The power switch of a toy remote sits deep under the face, and a finger needs something to push. That is your part.

Heights count from the circuit board. The bought slide switch has a case 4.4 mm high and a square knob, 2 x 2 mm, which ends at 9.4 mm. The knob travels 1.5 mm either way from the middle. The housing's face lies from 13.6 to 15.2 mm, with a slot of 6.6 x 13.0 mm, round-ended, centred over the switch and along its travel. Nobody should be able to look or poke through the slot in either position, since crumbs and sand get in. The part goes onto the switch before the board is screwed in from behind. It should move with the knob without slack. We make 200,000 remotes a year.

Three jobs stack up on one axis: a finger grip, a shutter for the slot and a socket for the knob. One ABS moulding does all three.

The grip is 6 x 9.4 mm, which leaves 0.3 mm each side in the slot and at each end of the 3 mm travel. It rises to 17.0 mm, 1.8 mm proud, with seven fine grooves across it for the fingertip.

Below the face lies a plate, 8.6 x 17.4 x 1.2 mm. Pushed 1.5 mm off centre, it still reaches 0.7 mm past the slot's end, so the slot stays covered in both positions. It runs 0.5 mm under the face and cannot be pulled out.

From the plate a round post goes down to 6.6 mm, 2.2 mm above the switch's case. Its socket is 2.1 mm square and 2.8 mm deep, with four crush ribs that take up the slack on the knob. A 1.6 mm hole continues up from it to thin the thick middle, but that is not enough: alone it leaves 3.9 mm of solid ABS on each side, along the travel, over three times the plate's thickness, and the grip's top would sink there. So the grip has two pockets from below, each 2.0 mm across and 0.9 mm along the travel, centred 3.05 mm either side of the middle and ending at 15.4 mm. They pass the post's foot by 0.1 mm, and their roof is 1.6 mm thick, or 1.3 mm under a groove. The thickest spots left, beside the hole, measure 2.8 mm; a slight sink can still form over them, but it falls among the grooves.

CAD program (OpenSCAD, mm):

```openscad
// Slider. Ribbed knob, a plate that covers the slot, and a socket for the switch's knob.
//
// z = 0 is the remote's back; the circuit board's top, from which the brief counts, lies at PCB_TOP = 19.8.

$fn = 96;
eps = 0.01;

DRAFT = 1;
// press fits in ABS, a side: crush ribs stand into what they hold, and the bore stays clear
GRIP = 0.05;
GRIP_PLAY = 0.05;
GRIP_RIB_D = 0.6;
FACE_Z = 35;
SKIN = 1.6;
SLIDER_KNOB = [6, 9.4];
SLIDER_TRAVEL = 3;
SLIDER_TOP = 36.8;
PCB_Z = 18.2;
PCB_T = 1.6;
PCB_TOP = PCB_Z + PCB_T;
SLIDE_KNOB = 2;
SLIDE_H = 9.4;
FLANGE_Z = FACE_Z - SKIN - 0.5;  // the top of the slider's plate, 0.5 under the face

width = SLIDER_KNOB[0];
length = SLIDER_KNOB[1];
plate = FLANGE_Z;
grip = PCB_TOP + SLIDE_H;

// A round post of diameter d at z0, which narrows by taper on its way to z1.
module post(d, z0, z1, taper = DRAFT) {
    rotate_extrude()
        polygon([[0, z0], [d / 2, z0], [d / 2 - abs(z1 - z0) * tan(taper), z1], [0, z1]]);
}

// A rectangular block, which narrows by taper on its way up from z0 to z1.
module block(size, z0, z1, taper = DRAFT) {
    inset = 2 * (z1 - z0) * tan(taper);
    translate([0, 0, z0])
        linear_extrude(z1 - z0, scale = [1 - inset / size[0], 1 - inset / size[1]])
            square(size, center = true);
}

// Crush ribs round a shaft of diameter d, which enters at z0.
module grip_ribs(d, z0, z1, count = 3) {
    r = GRIP_RIB_D / 2;
    lead = 0.6;
    for (i = [0:count - 1])
        rotate([0, 0, i * 360 / count])
            translate([d / 2 - GRIP + r, 0, 0])
                rotate_extrude()
                    polygon([
                        [0, z0], [r - GRIP - 2 * GRIP_PLAY, z0], [r - 0.02, z0 + lead],
                        [r, z1], [r, z1 + eps], [0, z1 + eps]
                    ]);
}

// The knob: a slot outline with drafted sides and a rounded top edge.
module knob(edge = 0.5, steps = 24) {
    edge_z = SLIDER_TOP - edge;
    edge_r = width / 2 - (edge_z - plate) * tan(DRAFT) - edge / cos(DRAFT);
    hull()
        for (side = [-1, 1])
            translate([0, side * (length - width) / 2, 0])
                rotate_extrude()
                    polygon(concat(
                        [[0, plate - eps], [width / 2, plate - eps], [width / 2, plate]],
                        [for (i = [0:steps])
                            let (a = DRAFT + i * (90 - DRAFT) / steps)
                            [edge_r + edge * cos(a), edge_z + edge * sin(a)]],
                        [[0, SLIDER_TOP]]
                    ));
}

module grooves() {
    for (y = [-3:3])
        translate([0, y, SLIDER_TOP])
            rotate([90, 0, 90])
                linear_extrude(2 * width, center = true)
                    polygon([[-0.35, 0.01], [0.35, 0.01], [0, -0.3]]);
}

module cover(radius = 1.5) {
    translate([0, 0, plate - 1.2])
        linear_extrude(1.2)
            offset(r = radius)
                square([width + 2.6 - 2 * radius, length + 2 * SLIDER_TRAVEL + 2 - 2 * radius], center = true);
}

union() {
    difference() {
        union() {
            knob();
            cover();
            post(SLIDE_KNOB + 3, plate - 1.2 + eps, grip - 2.8);
        }
        grooves();
        block([SLIDE_KNOB + 2 * GRIP_PLAY, SLIDE_KNOB + 2 * GRIP_PLAY], grip - 2.8 - eps, grip, taper = 0);
        post(1.6, grip - eps, SLIDER_TOP - 1.6);
        // pockets beside the post, against sink marks
        for (y = [-3.05, 3.05])
            translate([0, y, 0])
                block([2, 0.9], plate - 1.2 - eps, SLIDER_TOP - 1.6);
    }
    grip_ribs(SLIDE_KNOB, grip - 2.8, grip, 4);
}
```
